- What it does: a frame that lifts a control panel off a steel lid and closes the gap round its edge.
- Datum: middle of the panel's straight back edge; x runs forward.
- Panel above: 145 mm deep and 346 mm wide, narrowing from x = 106 to a width of 190 mm at the front.
- Lid below: 1.9 mm steel. Its opening runs from x = 10 to 133 and is 310 mm wide, narrowing from x = 94 to 154 mm. The frame must not cover it.
- Six M3 × 16 screws pass through the 1.9 mm panel and the frame into threads in the lid, at (14, ±163), (98, ±163) and (127, ±107).
- The panel's underside should stand 8 to 12 mm above the lid.
- Load: a hand pressing buttons. 200 a year.

I make the frame as one ring of 10 mm acetal plate. It needs no coating, and a flat profile can be laser cut and its holes drilled without a special tool. With 10 mm of height, each M3 × 16 screw still reaches 4.1 mm below the frame and so passes right through the lid's thread.

The outside stays 2 mm inside the panel's edge, so the panel overhangs it and small errors in outline don't show. The inside follows the lid's opening and leaves it free.

Between these two lines the ring is 16 mm wide at the sides, which leaves about 6 mm of plastic on either side of each screw hole. The back bar is only 8 mm wide, but it has no screws and is held flat between lid and panel. The screw holes are 3.4 mm.

The part in CadQuery (millimetres):

```python
"""Rear riser. The middle of the panel's back edge, the brief's datum, lies at x = 602, y = 0 here; z = 0 is the top of the lid."""

import cadquery as cq

CLEAR = {3: 3.4, 4: 4.5, 5: 5.5, 6: 6.6, 8: 9}  # ISO 273, medium
REAR_BACK = 602
PANEL, PANEL_SCREW_Y, PANEL_SCREW_IN = [(708, 173), (747, 95)], 163, 14
RISER_H, RISER_INSET = 10, 2
WELL, WELL_IN = [(696, 155), (735, 77)], 10  # the opening under a panel


def hexagon(back, half):
    """An outline with a straight back edge, from its corners on +y."""
    half = [(back, half[0][1]), *half]
    return [(x, -y) for x, y in half] + half[::-1]


def panel_screws(back):
    return [(x, s * y) for x, y in ((back + PANEL_SCREW_IN, PANEL_SCREW_Y), (700, PANEL_SCREW_Y), (729, 107)) for s in (-1, 1)]


back = REAR_BACK

well = (
    cq.Workplane("XY")
    .polyline(hexagon(back + WELL_IN, WELL))
    .close()
    .extrude(RISER_H)
    .edges("|Z")
    .fillet(3)
)

riser = (
    cq.Workplane("XY")
    .polyline(hexagon(back, PANEL))
    .close()
    .offset2D(-RISER_INSET)
    .extrude(RISER_H)
    .edges("|Z")
    .fillet(3)
    .cut(well)
)

screws = cq.Workplane("XY").pushPoints(panel_screws(back)).circle(CLEAR[3] / 2).extrude(RISER_H)

result = riser.cut(screws)
```
